In a laboratory mixer this part carries the tube rack on a foam slab and shakes it. Datum: centre of its underside, mm.
- Foam slab: 199 x 299 x 25, held without glue so that it can be replaced by hand.
- Motion: a circle of radius 1.8, without turning, up to 2,500 rpm. The load, up to 4.5 kg, and the foam then pull sideways with 570 N, in every direction in turn. Each kilogram of the part itself adds 123 N to the drive.
- Below, all at one height: a drive plate, 140 x 210, with M4 threads at (±20, ±20) and (±58, ±90), and four columns with M5 threads at (±84, ±134).
- Spills should leave beside the columns, where the cover below has 36 mm drain openings round them.
- Fixed posts leave 322 lengthwise.
- Wiped with detergent and 70% ethanol.
- 600 a year, little tooling money.

Wet, wiped with ethanol and shaken hard, the tray is 1.5 mm stainless 304, laser-cut and folded. It weighs about 0.9 kg. A 2 mm sheet would add 0.3 kg, or 38 N on the drive.

It is 200 x 300 mm outside and 197 x 297 mm inside, so the foam is squeezed by 2 mm each way and stays in without glue. The rims are 24 mm high and take the sideways pull. The short ones are 184 mm long at the bend: 570 N x 11 mm / 69 mm³ = 91 MPa, where 304 yields at about 200.

The rims stop 8 mm short of each corner, so liquid runs out there and nothing needs welding. A relief hole of 5 mm radius ends the bends. Its centre is 18.4 mm from the column's axis, right at the edge of the drain opening, but liquid drips from the floor's edge at the hole. That edge lies up to 15.3 mm from the axis, or 17.1 with the orbit, and the opening ends at 18. With a 3 mm radius the edge would reach 18.2 mm, and some drops could land on the cover. At 2,500 rpm the edge moves at 0.47 m/s and can still fling drops past the opening, so after a spill the cover must be wiped too.

The floor is flat, with clearance holes for the M4 and M5 screws.

The model, in FreeCAD:

```python
"""Tray."""

import math

import FreeCAD as App
import Part
from FreeCAD import Vector

SHEET, BEND_R, SHEET_EDGE = 1.5, 1.5, 0.3  # thickness, inside bend radius, chamfer along the rims
CORNER = SHEET + BEND_R
CLEAR = {3: 3.2, 4: 4.5, 5: 5.5, 10: 11}


def four(x, y, at=(0, 0)):
    return [(at[0] + i * x, at[1] + j * y) for j in (-1, 1) for i in (-1, 1)]


TRAY_W = 200
TRAY_L = 300
TRAY_H = 24
TRAY_RELIEF = 5  # keeps the floor's edge over the drain openings all round the orbit
TRAY_SLANT = 20
SUPPORTS = four(84, 134)
CARRIER_SCREWS = four(58, 90)
HOLDER_SCREWS = four(20, 20)


def folded_sheet(across, end):
    """Floor with a bend along both sides, running along y."""
    side = across / 2
    flat = side - CORNER
    outer = CORNER * math.sqrt(0.5)
    inner = BEND_R * math.sqrt(0.5)

    def point(x, z):
        return Vector(x, -end, z)

    profile = Part.Wire([
        Part.LineSegment(point(-flat, 0), point(flat, 0)).toShape(),
        Part.Arc(point(flat, 0), point(flat + outer, CORNER - outer), point(side, CORNER)).toShape(),
        Part.LineSegment(point(side, CORNER), point(side - SHEET, CORNER)).toShape(),
        Part.Arc(point(side - SHEET, CORNER), point(flat + inner, CORNER - inner), point(flat, SHEET)).toShape(),
        Part.LineSegment(point(flat, SHEET), point(-flat, SHEET)).toShape(),
        Part.Arc(point(-flat, SHEET), point(-flat - inner, CORNER - inner), point(SHEET - side, CORNER)).toShape(),
        Part.LineSegment(point(SHEET - side, CORNER), point(-side, CORNER)).toShape(),
        Part.Arc(point(-side, CORNER), point(-flat - outer, CORNER - outer), point(-flat, 0)).toShape(),
    ])
    return Part.Face(profile).extrude(Vector(0, 2 * end, 0))


def side_wall(x, end):
    """Upright wall with slanted ends, from x to x + SHEET."""
    outline = Part.makePolygon([
        Vector(x, -end, CORNER),
        Vector(x, end, CORNER),
        Vector(x, end - TRAY_SLANT, TRAY_H),
        Vector(x, TRAY_SLANT - end, TRAY_H),
        Vector(x, -end, CORNER),
    ])
    return Part.Face(outline).extrude(Vector(SHEET, 0, 0))


parts = []
for angle, across, along in ((0, TRAY_W, TRAY_L), (90, TRAY_L, TRAY_W)):
    end = along / 2 - CORNER - TRAY_RELIEF
    for part in (
        folded_sheet(across, end),
        side_wall(across / 2 - SHEET, end),
        side_wall(-across / 2, end),
    ):
        parts.append(part.rotated(Vector(0, 0, 0), Vector(0, 0, 1), angle))
tray = parts[0].multiFuse(parts[1:]).removeSplitter()

rims = [e for e in tray.Edges if e.CenterOfMass.z > 2 * CORNER and e.Length > CORNER]
tray = tray.makeChamfer(SHEET_EDGE, rims)

floor_w = TRAY_W - 2 * CORNER
floor_l = TRAY_L - 2 * CORNER
floor = Part.makeBox(floor_w, floor_l, SHEET, Vector(-floor_w / 2, -floor_l / 2, 0))
tray = tray.fuse(floor).removeSplitter()

holes = [
    Part.makeCylinder(TRAY_RELIEF, SHEET, Vector(x, y, 0))
    for x, y in four(TRAY_W / 2 - CORNER, TRAY_L / 2 - CORNER)
]
for thread, places in ((5, SUPPORTS), (4, HOLDER_SCREWS + CARRIER_SCREWS)):
    for x, y in places:
        holes.append(Part.makeCylinder(CLEAR[thread] / 2, SHEET, Vector(x, y, 0)))

result = tray.cut(holes)
Part.show(result)
```
